Where the user holds a wheelbarrow, the frame ends in bare steel tube. Each end needs a handgrip.

Requirements:
1. It goes on a straight, open-ended, powder-coated tube, 32 mm in diameter, with 200 mm free.
2. A gloved hand lifts 233 N on it, and must not slide off the end or forward onto the tube.
3. On a 15° ramp the user pulls it along the tube with 170 N. It has to stay put when old and wet.
4. It closes the tube against rain.
5. It is fitted last, after the paint oven, in seconds and without fasteners.
6. Sun, frost, wet cement and years outdoors.
7. 100,000 a year.

Rubber that is stretched over the tube holds itself, so nothing else is needed. EPDM stands sun and weather. At 80 Shore A it is firm enough to grip the tube hard.

The bore is 29.6 mm, so the 32 mm tube stretches it by 8%. I estimate that it holds 260 N when aged and wet, above the 170 asked; that needs a test, and a harder haul up a step could still pull it off. The mouth opens to 33.6 mm, wider than the tube, so that it starts easily and can be blown on with air.

It is 158 mm long with a closed end 4 mm thick, which keeps the rain out. The body is 36 mm across, stepping to 35.2 towards the front, with a wall of about 3 mm. A 46 mm collar stops the hand at the front and a 40.5 mm one at the end. It is injection moulded round a core and blown off it.

CAD program (FreeCAD, mm):

```python
"""Grip."""

import FreeCAD as App
import Part
from FreeCAD import Vector

TUBE_D = 32
GRIP_L, GRIP_D, GRIP_END_T = 158, 36, 4
GRIP_BORE, GRIP_LEAD = TUBE_D - 2.4, 2  # stretched by 8%; the mouth is wider than the tube
GRIP_COLLAR, GRIP_CAP = (46, 6), (40.5, 5)  # diameter, length
GRIP_STEP_X, GRIP_STEP, GRIP_BLEND = 100, 0.4, 2.5

(collar_d, collar_l), (cap_d, cap_l) = GRIP_COLLAR, GRIP_CAP


def circles(shape):
    """Returns the circular edges of a shape."""
    return [e for e in shape.Edges if isinstance(e.Curve, Part.Circle)]


def rim(shape, x, r):
    """Picks the circular edge of radius r at x."""
    return [e for e in circles(shape)
            if abs(e.Curve.Center.x - x) < 0.01 and abs(e.Curve.Radius - r) < 0.01]


points = [
    (0, 0), (0, cap_d / 2), (cap_l, cap_d / 2), (cap_l, GRIP_D / 2),
    (GRIP_STEP_X, GRIP_D / 2), (GRIP_STEP_X + 1, GRIP_D / 2 - GRIP_STEP),
    (GRIP_L - collar_l, GRIP_D / 2 - GRIP_STEP), (GRIP_L - collar_l, collar_d / 2), (GRIP_L, collar_d / 2),
    (GRIP_L, GRIP_BORE / 2 + GRIP_LEAD), (GRIP_L - collar_l, GRIP_BORE / 2),
    (GRIP_END_T, GRIP_BORE / 2), (GRIP_END_T, 0),
]
profile = Part.Face(Part.makePolygon([Vector(x, y, 0) for x, y in points + points[:1]]))
grip = profile.revolve(Vector(0, 0, 0), Vector(1, 0, 0), 360)

grip = grip.makeFillet(1.8, [e for e in circles(grip) if e.Curve.Radius > GRIP_D / 2 + 1])
grip = grip.makeFillet(0.2, rim(grip, cap_l, GRIP_D / 2))
grip = grip.makeFillet(GRIP_BLEND, rim(grip, GRIP_L - collar_l, GRIP_D / 2 - GRIP_STEP))

result = grip
Part.show(result)
```
